On the carrier's rear wall, one removable panel carries the key switch and the charging socket. It also closes a hand hole of 140 × 80 mm with 8 mm corners.

Threads for six M5 screws sit around the hole, at 78 mm and 0 to each side and 48 mm above and below its centre. A rubber gasket lies between, and needs at least 14 mm of cover round the hole.

The key switch needs a 22.3 mm hole. Its lug, 2.8 mm wide, reaches 12.65 mm above the hole's centre. Behind are a 29 mm ring nut and a contact block 38 mm high. The socket needs a 16.2 mm hole and has a 19 mm flange behind. Both must pass through the hand hole, wired. Leave 80 mm between centres for gloved hands.

Outdoors, 300 a year.

A flat plate of 3 mm 5052 is stiff enough to press the gasket between its screws and to take the push of a key, and it doesn't rust where plugs and keys scratch the paint.

It is 172 × 112 mm, which covers the hand hole by 16 mm all round. The six 5.5 mm screw holes lie in the middle of that border.

Switch and socket sit 47 mm to each side of the centre, 94 mm apart. The switch's ring nut then stays 8.5 mm inside the edge of the hand hole, so the wired panel goes in and out as one unit.

The key's hole has a notch 3.2 mm wide that reaches 12.95 mm above its centre. It holds the lug, so turning the key can't turn the switch.

All of it is one laser-cut outline. The plate is then tumbled, so no edge is sharp, and powder coated.

CAD program (FreeCAD, mm):

```python
"""Key panel. The origin is the hand hole's centre, on the face toward the gasket; y points down and z outward, so the key's notch, toward -y, is at the top."""

import math

import FreeCAD as App
import Part
from FreeCAD import Vector

THICK = 3.04
CLEAR = {3: 3.4, 4: 4.5, 5: 5.5, 6: 6.6, 8: 9, 10: 11}
SIDES = (1, -1)
HATCH_X, HATCH, HATCH_R, HATCH_LAP = 262, (140, 80), 8, 16  # a hand hole each side of the carrier's middle, under a screwed panel
PANEL_HOLE = 22.3
KEY_NOTCH = (3.2, 12.95)
CHARGE_HOLE = 16.2
KEY_X = -215
CHARGE_X = -309
HATCH_SCREWS = [(k * (HATCH[0] + HATCH_LAP) / 2, s * (HATCH[1] + HATCH_LAP) / 2) for s in SIDES for k in (-1, 0, 1)]


def hatch_lid(thick):
    """The outline and the screw holes of a switch panel and of its gasket."""
    length, width = HATCH[0] + 2 * HATCH_LAP, HATCH[1] + 2 * HATCH_LAP
    lid = Part.makeBox(length, width, thick, Vector(-length / 2, -width / 2, 0))
    corners = [e for e in lid.Edges if e.BoundBox.XLength < 0.01 and e.BoundBox.YLength < 0.01]
    lid = lid.makeFillet(HATCH_R, corners)
    return lid.cut([Part.makeCylinder(CLEAR[5] / 2, thick, Vector(x, y, 0)) for x, y in HATCH_SCREWS])


def key_hole():
    """The key switch's hole with its notch."""
    x, r, w = KEY_X + HATCH_X, PANEL_HOLE / 2, KEY_NOTCH[0] / 2
    y = -math.sqrt(r**2 - w**2)
    right, left = Vector(x + w, y, 0), Vector(x - w, y, 0)
    arc = Part.Arc(right, Vector(x, r, 0), left).toShape()
    # keeps the key switch from turning
    notch = Part.makePolygon([left, Vector(x - w, -KEY_NOTCH[1], 0), Vector(x + w, -KEY_NOTCH[1], 0), right])
    return Part.Face(Part.Wire([arc] + notch.Edges)).extrude(Vector(0, 0, THICK))


charge_hole = Part.makeCylinder(CHARGE_HOLE / 2, THICK, Vector(CHARGE_X + HATCH_X, 0, 0))
panel = hatch_lid(THICK).cut([charge_hole, key_hole()])

result = panel
Part.show(result)
```
